Each finger of an electric hand is bent by a 0.8 mm fibre cord that stretches with use. We need a way to anchor its end and take up the slack from outside.

The cord arrives along the axis of an M3 threaded insert, 4 mm long, set at the bottom of a straight 5 mm well. The knot needs about 2.5 mm of width. Turning must move the knot along the axis by 2 mm or so without twisting the cord off, and a small flat screwdriver is the only tool that reaches. The cord pulls toward the insert with up to 113 N and must not be cut by any edge.

Behind the insert there is a 3.3 mm clearance hole. People handle the fingertips with bare hands, so rust is not welcome. Eight a year.

A hollow screw does both jobs. The cord passes through it and is knotted in its head, and backing the screw out pulls the cord taut. One turn of M3 takes up 0.5 mm.

I turn it from 303 stainless, which cuts cleanly at this size and doesn't rust. The threaded shank is 9 mm long, so it still fills the 4 mm insert over the whole adjustment. The head is 4.6 mm across and 4 mm high, and slides in the 5 mm well.

A 1.2 mm hole comes up from the thread's end, with its mouth countersunk to 1.6 mm so that the cord doesn't run over a sharp edge. It meets a 2.6 mm pocket drilled 2.8 mm into the head, where the knot sits. The knot pulls the cord against the edge where the two meet with the full 113 N. Left sharp, that edge would cut the cord, so I round it to a radius of 0.3 mm and polish it. At the thread's core, 113 N on 3.3 mm² is 34 MPa.

A slot 1 mm wide and 1 mm deep across the head takes the screwdriver and leaves the knot below it untouched.

The model, in build123d:

```python
"""Cord adjuster."""

import math
from collections import namedtuple
from build123d import *

Bore = namedtuple("Bore", "at along d depth kind sink blind", defaults=("drill", 0, False))
PITCH = {1.6: 0.35, 2: 0.4, 2.5: 0.45, 3: 0.5, 4: 0.7, 5: 0.8, 6: 0.5, 8: 1.25, 12: 1.75}  # M6 is a fine thread here
LEAD_IN = 0.3
ADJUSTER = [(3, -9, 0), (4.6, 0, 4)]
ADJUSTER_SLOT = (1, 1)
KNOT_EDGE = 0.3  # polished radius where the hole meets the knot's pocket
ADJUSTER_HOLES = [Bore((0, 0, ADJUSTER[0][1]), (0, 0, 1), 1.2, 10, sink=1.6, blind=True), Bore((0, 0, ADJUSTER[1][2]), (0, 0, -1), 2.6, 2.8, blind=True)]


def slab(x, y, z, mode=Mode.ADD):
    """A box between the given limits."""
    with Locations(tuple(sum(v) / 2 for v in (x, y, z))):
        Box(*(abs(v[1] - v[0]) for v in (x, y, z)), mode=mode)


def rod(at, along, d, length, mode=Mode.ADD):
    add(Solid.make_cylinder(d / 2, length, Plane(at, z_dir=along)), mode=mode)


def drill(bores):
    """Drilled holes: threads at the major diameter, and in a blind hole room for the tool's lead and the drill's point."""
    for at, along, d, depth, kind, sink, blind in bores:
        mouth = Plane(at, z_dir=along)
        rod(at, along, d, depth, Mode.SUBTRACT)
        if blind:
            core, more = {"tap": (d - PITCH.get(d, 0), 2 * PITCH.get(d, 0)), "ream": (d - 0.2, 0.6), "drill": (d, 0)}[kind]
            rod(at, along, core, depth + more, Mode.SUBTRACT)
            add(Solid.make_cone(core / 2, 0, 0.3 * core, mouth.offset(depth + more)), mode=Mode.SUBTRACT)
        if sink:
            add(Solid.make_cone(sink / 2 + 0.5, d / 2 - 0.1, (sink - d) / 2 + 0.6, mouth.offset(-0.5)), mode=Mode.SUBTRACT)


def contour(rows, inside=False, lead=LEAD_IN):
    """(radius, z) along a turned face, with a lead-in chamfer on every outer edge."""
    way, points = -1 if inside else 1, []
    for k, (d, z0, z1) in enumerate(rows):
        before, after = (way * (d - rows[i][0]) / 2 if 0 <= i < len(rows) else 9 for i in (k - 1, k + 1))
        points += [(d / 2 - way * min(lead, before), z0), (d / 2, z0 + min(lead, before))] if before > 0 else [(d / 2, z0)]
        points += [(d / 2, z1 - min(lead, after)), (d / 2 - way * min(lead, after), z1)] if after > 0 else [(d / 2, z1)]
    return [p for p, q in zip(points, [None, *points]) if q is None or math.dist(p, q) > 1e-6]


def turned(outside, bore=(), lead=LEAD_IN):
    """The half section of a turned piece, in the XZ plane."""
    inner = contour(bore, True, lead) if bore else [(0, outside[0][1])]
    if not bore or bore[-1][2] < outside[-1][2]:
        inner = (inner[:-2] + [(bore[-1][0] / 2, bore[-1][2]), (0, bore[-1][2])] if bore else inner) + [(0, outside[-1][2])]
    return Face(Wire.make_polygon([(r, 0, z) for r, z in contour(outside, False, lead) + inner[::-1]]))


(width, depth), (d, _, top) = ADJUSTER_SLOT, ADJUSTER[1]
with BuildPart() as piece:
    revolve(turned(ADJUSTER), Axis.Z)
    drill(ADJUSTER_HOLES)
    fillet(piece.edges().filter_by(GeomType.CIRCLE).filter_by_position(Axis.Z, 0.5, 1), KNOT_EDGE)
    slab((-d, d), (-width / 2, width / 2), (top - depth, top), Mode.SUBTRACT)

result = piece.part
```
